Each side of a robot's elbow turns on a short pin, which also carries a spring balancer at its outer end. The middle of the elbow must stay free for cables, so the pin may not reach further in than its bearing.

Distances run outward from the arm's middle plane:

- 112 to 135 mm: inner ring of a tapered roller bearing, bore 60 mm. Radial load up to 25 kN.
- 136 to 146 mm: lip seal for a 70 mm shaft.
- 178 to 226 mm: 70 mm bore in the arm's ear. The ear's outer face is 154 mm across, with six M10 threads on a 116 mm circle. A 1 mm shim goes on it to set the bearing.
- 320 to 350 mm: balancer's spherical bearing, bore 30 mm. It pulls 10.5 kN sideways and must be held endwise.

The roller bearing is shut in on both sides and must be greased from outside the arm. 2,400 a year, in grit.

Both ends overhang, so the pin is 42CrMo4, turned from each end in turn, with ground journals.

From inside, it has a 60 mm journal with a light press fit, a 70 mm shank for seal and ear, and a 150 mm flange, 15 mm thick, with six holes for M10. A 48 mm neck then leads to the 30 mm journal for the balancer.

The neck is worst where it leaves the flange: 10.5 kN x 93 mm / 10,800 mm³ = 90 MPa. On the inner side, 25 kN x 54.5 mm gives 41 MPa in the 70 mm shank at the ear.

The outer end stops at 349 mm, 1 mm short of the bearing's face, so a washer on an M10 screw clamps the ring and not the pin.

Grease enters by a nipple's thread in the neck. A 14 mm bore takes it to the inner end, behind the rollers.

CAD program (OpenSCAD, mm):

```openscad
// Elbow pin.

$fn = 96;

PLAY = 0.06;        // a spigot is so much under its bore
SNUG = 0.012;       // rolling bearings sit so tight, on shafts (k5) and in bores (N7)
LEAD = 0.8;         // lead-in chamfers
THREAD = 10;
PITCH = 1.5;
CLEAR = 11;

FORK_OUT = 226;
SHIM = 1;           // under each elbow pin, picked to preload the tapered rollers

// turned steps: diameter, low, high
ELBOW_PIN = [
    [60 + SNUG, 112, 135],
    [70 - PLAY, 135, FORK_OUT + SHIM],
    [150, FORK_OUT + SHIM, 242],
    [48, 242, 320],
    [30, 320, 349]
];
ELBOW_PIN_SCREWS = 116;     // pitch circle
SCREW_COUNT = 6;

eps = 1;            // cutters stand so far out of the face they open

// The line (r, z) along turned steps, with a lead-in on every edge that stands out.
function contour(steps) = [
    for (k = [0 : len(steps) - 1])
        let (
            r = steps[k][0] / 2,
            low = steps[k][1],
            high = steps[k][2],
            below = k > 0 ? steps[k - 1][0] / 2 : 0,
            above = k < len(steps) - 1 ? steps[k + 1][0] / 2 : 0
        )
        each concat(
            r > below ? [[r - LEAD, low], [r, low + LEAD]] : [[r, low]],
            r > above ? [[r, high - LEAD], [r - LEAD, high]] : [[r, high]]
        )
];

module turned(steps) {
    rotate_extrude($fn = 192)
        polygon(concat(
            [[0, steps[0][1]]],
            contour(steps),
            [[0, steps[len(steps) - 1][2]]]
        ));
}

// A drilling down from z = 0, with its conical end.
module drilled(diameter, depth) {
    r = diameter / 2;
    rotate_extrude()
        polygon([[0, eps], [r, eps], [r, -depth], [0, -depth - 0.6 * r]]);
}

// A thread down from z = 0, and its tap drilling.
module tapped(thread, depth) {
    r = thread / 2;
    core = (thread - PITCH) / 2;
    deep = depth + 2 * PITCH;
    rotate_extrude()
        polygon([
            [0, eps], [r, eps], [r, -depth], [core, -depth],
            [core, -deep], [0, -deep - 0.6 * core]
        ]);
}

// A nipple's thread, and the drilling that goes on from it.
module grease_inlet(diameter, depth) {
    tapped(THREAD, 9);
    drilled(diameter, depth);
}

difference() {
    turned(ELBOW_PIN);

    // flange screws
    for (k = [0 : SCREW_COUNT - 1])
        rotate([0, 0, 360 * k / SCREW_COUNT])
            translate([ELBOW_PIN_SCREWS / 2, 0, ELBOW_PIN[2][2]])
                drilled(CLEAR, 17);

    // end thread
    translate([0, 0, ELBOW_PIN[4][2]])
        tapped(THREAD, 2.4 * THREAD);

    // its grease goes down the pin, through the rollers and out under the seal's lip
    translate([0, 0, ELBOW_PIN[0][1]])
        rotate([180, 0, 0])
            drilled(14, 161);
    translate([-ELBOW_PIN[3][0] / 2, 0, 270])
        rotate([0, -90, 0])
            grease_inlet(5, 20);
}
```
